- Turns the stroke of a push rod into the closing and opening of a wafer gripper's moving finger.
- Datum: pivot axis, vertical; z = 0 at the gripper's underside.
- Pivot: plain bush, Ø6 outside, pressed in; its 0.55 mm flange lies between lever and a deck at z = 6.6.
- Finger: 20 mm from the pivot along +y. Shank Ø5, ending at z = 3, held by an unplated A4 stainless M2 screw from below that reaches z = 6.
- Drive pin: Ø2.5, pressed in 11 mm from the pivot along −x. It carries a Ø5 roller from z = 4.0 to 6.4.
- The rod, Ø4, runs along y over that pin, with its axis at z = 6.25; a notch from below, 5.08 mm wide and up to z = 6.85, takes the roller and the pin's end.
- Cover below, at z = 1.5.
- Swing −4° to +11°. Up to 10.4 N at the pin and 5.7 N at the finger.
- Vacuum, 15 to 80 °C; fingers are changed often.
- 60 a year.

Strength hardly matters here. The long arm, 5 mm wide and 4 mm thick, sees 5.7 × 20 / (4 × 5² / 6) = 7 MPa even if I take the moment at the pivot. The holes set the widths: a Ø9 hub leaves 1.5 mm round the bush, and a Ø6.6 nose leaves 0.8 mm round the finger's shank.

I mill it from Nitronic 60 (UNS S21800), a stainless steel, because the M2 thread has only 3 mm of engagement and is used at every finger change, and the pin is gripped over just 2 mm. 316L would be strong enough too, but a dry A4 screw galls in a 316L thread, and here it could seize at a finger change. Nitronic 60 resists galling against A4 even when dry, so the screw can stay unplated. It mills more slowly than 316L, which matters little at 60 a year.

The lever fills z = 2 to 6, which leaves 0.5 mm to the cover and room for the bush's flange. Beyond 5.5 mm from the pivot, the short arm is cut down to 2 mm so that it passes 0.27 mm under the rod. Outline, all three holes and the finger's seat come from one set-up, from below, which holds the arm lengths; the short arm's step follows in a second. Inside corners are R2.5 for the cutter.

CAD program (CadQuery, mm):

```python
"""Clamp lever. Origin on the pivot axis, at the lever's underside, which is z = 2 in the gripper."""

import math

import cadquery as cq

CORNER_R = 2.5
SCREW_D = 2
DRIVE_PIN_D = 2.5
PIN_TIGHT = 0.02
SHANK_D = 5
FINGER_SEAT_Z = 3
LONG_ARM, SHORT_ARM = 20, 11
ARM_W = 5
HUB_D = 9
NOSE_D = 6.6
LEVER_Z, LEVER_T, CRANK_T, CRANK_ROOT = 2, 4, 2, 5.5
BUSH_D = 6


def lever_blank():
    w = ARM_W / 2
    arms = (
        cq.Workplane("XY")
        .moveTo(-SHORT_ARM, -w)
        .lineTo(w, -w)
        .lineTo(w, LONG_ARM)
        .lineTo(-w, LONG_ARM)
        .lineTo(-w, w)
        .lineTo(-SHORT_ARM, w)
        .threePointArc((-SHORT_ARM - w, 0), (-SHORT_ARM, -w))
        .close()
        .extrude(LEVER_T)
        .edges("|Z")
        .edges(cq.selectors.NearestToPointSelector((-w, w, LEVER_T / 2)))
        .fillet(CORNER_R)
    )
    nose = cq.Workplane("XY", origin=(0, LONG_ARM, 0)).circle(NOSE_D / 2).extrude(LEVER_T)
    hub = cq.Workplane("XY").circle(HUB_D / 2).extrude(LEVER_T)

    # the corners where the arms run into the hub and the nose
    hub_reach = math.sqrt((HUB_D / 2) ** 2 - w**2)
    nose_y = LONG_ARM - math.sqrt((NOSE_D / 2) ** 2 - w**2)
    corners = [
        cq.Vector(x, y, LEVER_T / 2)
        for x, y in [(w, hub_reach), (-hub_reach, -w), (w, nose_y), (-w, nose_y)]
    ]
    return (
        arms.union(nose)
        .union(hub)
        .edges("|Z")
        .filter(lambda e: any((e.Center() - c).Length < 0.01 for c in corners))
        .fillet(CORNER_R)
    )


# the short arm passes under the push rod
crank_gap = cq.Workplane("XY", origin=(-CRANK_ROOT, 0, CRANK_T)).box(
    SHORT_ARM, 2 * HUB_D, LEVER_T, centered=(False, True, False)
).translate((-SHORT_ARM, 0, 0))

lever = (
    lever_blank()
    .cut(crank_gap)
    .copyWorkplane(cq.Workplane("XY", origin=(0, 0, LEVER_T)))
    .hole(BUSH_D)
    .moveTo(-SHORT_ARM, 0)
    .hole(DRIVE_PIN_D - PIN_TIGHT)
)

# the finger's screw hole enters from below; its thread takes a dry A4 screw,
# so the lever is Nitronic 60, as 316L would gall
from_below = cq.Plane(origin=(0, LONG_ARM, 0), xDir=(1, 0, 0), normal=(0, 0, -1))
lever = lever.copyWorkplane(cq.Workplane(from_below)).cboreHole(
    SCREW_D, SHANK_D, FINGER_SEAT_Z - LEVER_Z
)

result = lever
```
